- Sits between ballast plates on a machine's roof, and should add as much weight at the rear as its room allows.
- Datum: the plates' common rear edge, x forward, y from the middle. The plates are 1960 wide; the shortest is 500 deep.
- Four M20 screws clamp the stack at x 81.6, y ±420 and ±780.
- The screws are 300 long. They pass 235 mm of other steel and two of these spacers, and need 25 mm of thread below.
- A service hatch needs free room from x 532, between y ±455.
- The plates' edges should stay visible as separate steps.
- Outdoors, wet. 24 a year.

Four short tubes round the screws would keep the plates apart, but they would weigh almost nothing. A full plate does the same job and adds 136 kg.

The screws limit its thickness: 300 − 235 − 25 leaves 40 mm for two, so 20 mm each. Plate of 19.05 mm fits. S355 is what the rest of the stack uses; strength plays no part.

The spacer is 470 × 1940 mm. It stays 10 mm inside the plates at rear and sides, and 20 mm behind the shortest plate's front edge, so a shadow line separates the steps. Ending at x 480, it needs no notch for the hatch.

Laser cutting makes outline and four 22 mm holes in one go. The corners have a radius of 20 mm.

The model, in CadQuery:

```python
"""Slat spacer. The origin lies 2165 mm ahead of the plates' rear edge, so that edge is at x = -2165."""

import cadquery as cq

T19 = 19.05
CLEAR = {3: 3.4, 5: 5.5, 6: 6.6, 8: 9, 10: 11, 12: 13.5, 16: 17.5, 20: 22, 24: 25}


def grid(xs, ys):
    return [(x, y) for x in xs for y in ys]


DECK_REAR = -2185
LINTEL = (203.2, 254)
SLAT_REAR = -2165
SLAT_HALF = 980
SPACER_DEPTH = 480
SLAT_BOLTS = grid((DECK_REAR + LINTEL[0] / 2,), (-780, -420, 420, 780))


def panel(x0, x1, y0, y1, r, thickness):
    return (
        cq.Workplane("XY")
        .center((x0 + x1) / 2, (y0 + y1) / 2)
        .rect(x1 - x0, y1 - y0)
        .extrude(thickness)
        .edges("|Z")
        .fillet(r)
    )


def holes(points, d, thickness):
    return cq.Workplane("XY").pushPoints(points).circle(d / 2).extrude(thickness)


def make_slat_spacer():
    spacer = panel(SLAT_REAR + 10, SLAT_REAR + SPACER_DEPTH, 10 - SLAT_HALF, SLAT_HALF - 10, 20, T19)
    return spacer.cut(holes(SLAT_BOLTS, CLEAR[20], T19))


result = make_slat_spacer()
```
